Beside the table of a panel router, the top of the frame's side beam lies open. A 2 mm thick painted deck covers the front of the machine at the same level, and this part carries that surface on to the rear.

Datum: the deck's rear edge, at the beam's outer face.
- Beam: flat steel top with a rounded outer edge of radius 16.
- M5 threads in the beam, 25 mm in from its outer face, at 54, 554, 1,054, 1,554, 2,054, 2,554 and 2,854 mm. Each may be up to 0.7 mm out of place.
- Room: 2,904 mm to the rear cover, and 55 mm inward to the table's support.
- Its top must be level with the deck.
- Load: hands and board edges sliding over it; wood dust.
- 240 a year.

The beam's flat top carries the inner 34 mm of this cover's 50 mm. The outer 16 mm overhangs: a hand's 200 N on its edge, spread over 100 mm, bends the sheet with 48 MPa, against the 140 MPa at which DC01 may begin to yield, so it needs no folds. It is a flat strip of 2 mm DC01, the thickness that brings it level with the deck, laser-cut and powder-coated.

At 2,900 x 50 mm it leaves a little room at both ends and 5 mm beside the table's support. Its outer edge overhangs the beam's rounded corner and ends flush with the beam's side.

Seven holes follow the threads. They are cut at 7 mm for M5 screws. Holes of 6.5 mm would allow 0.75 mm each way while the steel is bare, but powder about 0.08 mm thick on their walls would leave 0.67 mm, which falls short of the 0.7 mm error. At 7 mm they allow 0.92 mm when coated. A 9.5 mm button head still covers the hole. The four corners are rounded to 3 mm, since hands and boards pass over them. The laser leaves the long edges and those of both ends sharp, and the outer one is a free lip under the hand, so they are broken by 0.3 mm all round, above and below, before coating.

CAD program (build123d, mm):

```python
"""Ledge strip.

x runs to the rear from the strip's front end, which lies 1 mm behind the deck's rear edge. y = 0 is the line of screws, 25 mm in from the beam's outer face, and z = 0 lies on the beam.
LEDGE_X and LEDGE_SCREW_XS count from the front of the bed, where the deck's rear edge is at 296.
"""

from build123d import *

UP = (0, 0, 1)
REAR = (1, 0, 0)
HIGH = (Align.CENTER, Align.CENTER, Align.MAX)
REACHING = (Align.MIN, Align.CENTER, Align.MIN)


def row(count, pitch, middle=0):
    return [middle + (k - (count - 1) / 2) * pitch for k in range(count)]


def grid(xs, ys):
    return [(x, y) for x in xs for y in ys]


SHEET = 2
HEAVY_SHEET = 3
BED_L = 3200
BEARER_X = 300
PANEL_HOLE = 7  # for M5, wide enough for the error of the threads after the powder coat has narrowed it
EDGE_BREAK = 0.3  # before coating, as hands slide over the strip
DECK_SCREW_XS = (50, 250)
LEDGE, LEDGE_X = (2900, 50), BEARER_X - HEAVY_SHEET
LEDGE_SCREW_XS = row(6, 500, BED_L / 2) + [BED_L - DECK_SCREW_XS[0]]


def at(x=0, y=0, z=0, up=UP, along=None):
    """A place whose z points along up. On an upright face its y points to the sky."""
    along = along or (REAR if up[2] else Vector(UP).cross(Vector(up)))
    return Location(Plane((x, y, z), along, up))


def holes(face, points, d, depth):
    with Locations(*[face * Pos(x, y) for x, y in points]):
        Cylinder(d / 2, depth, align=HIGH, mode=Mode.SUBTRACT)


with BuildPart() as part:
    Box(*LEDGE, SHEET, align=REACHING)
    fillet(part.edges().filter_by(Axis.Z), 3)
    chamfer(part.edges().filter_by(Plane.XY), EDGE_BREAK)
    holes(at(-LEDGE_X, 0, SHEET), grid(LEDGE_SCREW_XS, [0]), PANEL_HOLE, SHEET)

result = part.part
```
